An electric actuator folds a conveyor stop by turning its shaft. Two plates on the shaft's hub form the fork that the actuator pulls and pushes. Design the plate.

1. The hub is a steel sleeve, 45 mm outside, pinned to the shaft.
2. The actuator's stroke is 85 mm and must turn the shaft by 90°. Force: 1,500 N, shared by the two plates.
3. Its rod eye is 38 mm wide and takes a 12 mm pin.
4. The fork has 76 mm of room along the shaft, between the bearing seats.
5. Damp, dusty hall. 100 plates a year.

The stroke sets the crank's radius. A quarter turn with the pin at 60 mm has a chord of 2 × 60 × sin 45° = 84.9 mm, just within 85.

The plate doesn't go round the hub. Its upper end is cut out to the hub's 45 mm circle and sits on it as a saddle, about 34 mm across, so it can be welded on from the side. From there it tapers to an eye of R14, which leaves 8 mm of steel round the 12 mm hole.

With 6 mm thickness, 750 N at 45 mm from the saddle's corners gives 34 N m and 29 MPa. S235 is ample.

I laser-cut the plates and zinc plate them with the hub. The holes of a pair are reamed together after welding, so that the pin passes straight through both.

The part in CadQuery (millimetres):

```python
"""Crank plate."""

from math import atan2, cos, degrees, hypot, radians, sin, sqrt
import cadquery as cq

THIN = 6


def turned(x, y, angle):
    """The point (x, y) after a turn about the origin."""
    a = radians(angle)
    return x * cos(a) - y * sin(a), x * sin(a) + y * cos(a)


CLEVIS_D = 12
CRANK_HUB_D = 45
CRANK_R = 60


def under(thickness):
    """The underside of a flat piece."""
    return cq.Workplane("XY", origin=(0, 0, -thickness / 2))


def strap(radius, end, end_radius):
    """The face that two tangents enclose between a circle at the origin and another at end."""
    way = degrees(atan2(end[1], end[0]))
    lean = 90 - degrees(atan2(radius - end_radius, sqrt(hypot(*end) ** 2 - (radius - end_radius) ** 2)))
    near = [turned(radius, 0, way + k * lean) for k in (-1, 1)]
    far = [tuple(a + b for a, b in zip(end, turned(end_radius, 0, way + k * lean))) for k in (-1, 1)]
    return (
        cq.Sketch()
        .segment(near[0], far[0])
        .arc(far[0], turned(hypot(*end) + end_radius, 0, way), far[1])
        .segment(far[1], near[1])
        .arc(near[1], turned(-radius, 0, way), near[0])
        .assemble()
    )


def fork_plate(hub_d, eye, width):
    """One plate of a fork: a saddle that is welded on a hub at the origin, and an eye for a clevis pin."""
    profile = (
        strap(width / 2, eye, 14)
        .push([(0, 0)])
        .circle(hub_d / 2, mode="s")
        .reset()
        .push([eye])
        .circle(CLEVIS_D / 2, mode="s")
        .reset()
    )
    return under(THIN).placeSketch(profile).extrude(THIN)


def make_crank_plate():
    return fork_plate(CRANK_HUB_D, (0, -CRANK_R), 36)


result = make_crank_plate()
```
